A membrane valve block is a sandwich of flat layers, each 170 × 70 mm, and needs a stiff base that also fixes it to a cabinet wall. Eight M4 × 30 screws at x ±30 and ±70, y ±19 from the centre come through 20.75 mm of layers and 1 mm spring washers; they must hold in the base and not touch the wall behind it. Two M4 nuts in the wall lie at x ±92.5, y 0, and their screws must be reachable from the same side with the block assembled. If liquid at 0.9 bar crept under the whole sandwich it would push with 1.07 kN. A PTFE sheet keeps liquid off the base, but vapour is present. We need 240 a year.

The base has to stay flat under 1.07 kN, or 134 N a screw. The widest gap between screws is the 60 mm from x −30 to 30. In 6061-T6, 10 mm thick, a strip spanning it bends by about 0.003 mm, so stiffness is no concern.

The threads set the thickness. Of each 30 mm screw, 8.25 mm is left for the base, about twice its diameter. At 10 mm thick, the screw ends 1.75 mm short of the wall.

The plate is 200 mm long, 15 mm more than the sandwich at each end. The two 4.5 mm fixing holes lie in these ears, so a block can be taken off whole without opening its seals. The width matches the layers at 70 mm.

It is milled from plate because the sealing face should be flat. Everything else is ten straight holes, so no shape asks for a casting or a special tool. The finished plate is anodised, because the vapour would corrode bare aluminium.

The part in build123d (millimetres):

```python
"""Backing plate."""

from build123d import *

CLEAR = {3: 3.4, 4: 4.5, 5: 5.5, 6: 6.6}  # ISO 273 clearance holes
VALVE_PLATE = (170, 70)
BACKING_L = 200
BACKING_T = 10
STACK_SCREWS = [(x, y) for x in (-70, -30, 30, 70) for y in (-19, 19)]
STACK_MOUNTS = [(-92.5, 0), (92.5, 0)]
X, Y, Z = Vector(1, 0, 0), Vector(0, 1, 0), Vector(0, 0, 1)
CUT = Mode.SUBTRACT
UP = (Align.CENTER, Align.CENTER, Align.MIN)


def facing(points, way):
    """A place at each point, its z axis along way."""
    across = X if abs(Vector(way).X) < 0.9 else Y
    return [Plane(Vector(p), x_dir=across, z_dir=way).location for p in points]


def boss(points, way, d, length, mode=Mode.ADD):
    with Locations(facing(points, way)):
        Cylinder(d / 2, length, align=UP, mode=mode)


def drill(points, way, d, depth):
    boss(points, way, d, depth, CUT)


def at_z(z, points):
    return [(x, y, z) for x, y in points]


def valve_blank(thick, screw, length=VALVE_PLATE[0]):
    with BuildPart() as plate:
        Box(length, VALVE_PLATE[1], thick, align=UP)
        drill(at_z(0, STACK_SCREWS), Z, screw, thick)
    return plate.part


with BuildPart() as plate:
    add(valve_blank(BACKING_T, 4, BACKING_L))
    drill(at_z(0, STACK_MOUNTS), Z, CLEAR[4], BACKING_T)

result = plate.part
```
